In the leg strut of an unpowered exoskeleton, this part joins the thigh's blade to the shin and forms the knee hinge. Heights are from the knee axis.

- Shin: an eye of 11.5 mm radius, 13.7 mm wide over its bush flanges, on a shoulder screw 8 mm in diameter with a 25 mm shoulder. From 22 mm below the axis the shin is 25 mm wide, and its back lies 12 mm behind the axis.
- Thigh blade: 11.7 mm thick and 26 mm deep. Its end is 40 mm above the axis, and it has two M5 bolt holes at 50 and 66 mm. It widens from 78 mm upward.
- The knee bends 120° backward, until the shin's wide part lands on this piece. Forward, it must stop 2° past straight on an M8 screw that can be set and locked from the front. The screw meets the shin 13 mm below the axis.
- A stumble puts 21 N m on that stop; standing puts about 120 N down the strut.
- Grit and rain; 300 a year, for both legs.

The stop decides this piece: 21 N m at 13 mm is 1.6 kN, pushing forward on the screw. So the fork is closed in front. I mill it from 6061-T6 with two slots cut from behind, 26 mm deep, which leave a 7 mm front wall. The wall ties the cheeks together and holds the M8 thread.

The lower slot is 14 mm wide, giving the shin 0.3 mm of play, and its cheeks are 5.5 mm thick. The stop's force bears on them at 1,600 / (2 x 8 x 5.5) = 18 MPa. The upper slot is 11.8 mm wide for the blade. Both have 5.5 mm corners, so one 11 mm cutter makes them, and 6.5 mm of solid metal stays between. The lower rear corner is rounded to 16 mm, to clear the shin's wide part as it folds back; at 120° the edge of that part lands on the backs of the cheeks, 21 mm above the axis. Both cheeks are reamed in line for the pin. The shape is symmetric from side to side, so it fits either leg.

The model, in build123d:

```python
"""Knee fork."""

from math import radians, sin, tan
from build123d import *

CLOSE_M5 = 5.1
PIVOT_BORE = 8.02
FORK_W = 25
FORK_GAP = 14
BLADE_T = 11.7
TANG_END = 40
TANG_BOLTS = (50, 66)
FORK_TOP = 75
FORK_BOTTOM = -20.5
FORK_FRONT = -20
FORK_BACK = 13
FORK_ROOF = 28
KNEE_STOP = -13


def rounded(corners):
    """A face through corners (x, y, radius)."""
    edges, ends = [], []
    for before, (x, y, r), after in zip([corners[-1], *corners], corners, [*corners[1:], corners[0]]):
        p = Vector(x, y)
        u, v = (Vector(*before[:2]) - p).normalized(), (Vector(*after[:2]) - p).normalized()
        half = radians(u.get_angle(v)) / 2
        ends.append((p + u * (r / tan(half)), p + v * (r / tan(half))))
        if r:
            edges.append(Edge.make_three_point_arc(ends[-1][0], p + (u + v).normalized() * (r / sin(half) - r), ends[-1][1]))
    edges += [Edge.make_line(a[1], b[0]) for a, b in zip(ends, ends[1:] + ends[:1]) if (a[1] - b[0]).length > 1e-4]
    face = Face(Wire(edges))
    return face if face.normal_at().Z > 0 else -face


FACING_FRONT = Rot(90, 0, 0)
TO_LEFT = Rot(0, 90, 0)


def hole(seat, diameter, depth, point=False):
    """The room of a hole from seat along its -Z, with the drill's point if it is blind."""
    room = Solid.make_cylinder(diameter / 2, depth, Plane.XY.offset(-depth))
    if point:
        room += Solid.make_cone(0, diameter / 2, 0.18 * diameter, Plane.XY.offset(-depth - 0.18 * diameter))
    return seat * room


def across(z, diameter):
    """The room of a hole through a strut piece from side to side."""
    return hole(Pos(FORK_W, 0, z) * TO_LEFT, diameter, 2 * FORK_W)


def fork_slot(width, closed, open_end, radius, y):
    """A slot between two cheeks, drawn on the rear face at y."""
    return Plane.XZ.offset(-y) * rounded([(-width / 2, closed, radius), (width / 2, closed, radius), (width / 2, open_end, radius), (-width / 2, open_end, radius)])


KNEE_SLOTS = [(FORK_GAP, FORK_ROOF, FORK_BOTTOM - 12, 5.5, FORK_BACK), (BLADE_T + 0.1, TANG_END - 5.5, FORK_TOP + 12, 5.5, FORK_BACK)]

with BuildPart() as fork:
    with BuildSketch(Plane.YZ):
        add(rounded([(FORK_FRONT, FORK_BOTTOM, 2), (FORK_BACK, FORK_BOTTOM, 16), (FORK_BACK, FORK_TOP, 4), (FORK_FRONT, FORK_TOP, 6)]))
    extrude(amount=FORK_W / 2, both=True)
    for slot in KNEE_SLOTS:
        extrude(fork_slot(*slot), amount=2 * FORK_BACK, mode=Mode.SUBTRACT)
    add([across(0, PIVOT_BORE), *(across(z, CLOSE_M5) for z in TANG_BOLTS), hole(Pos(0, FORK_FRONT, KNEE_STOP) * FACING_FRONT, 8, 8)], mode=Mode.SUBTRACT)

result = fork.part
```
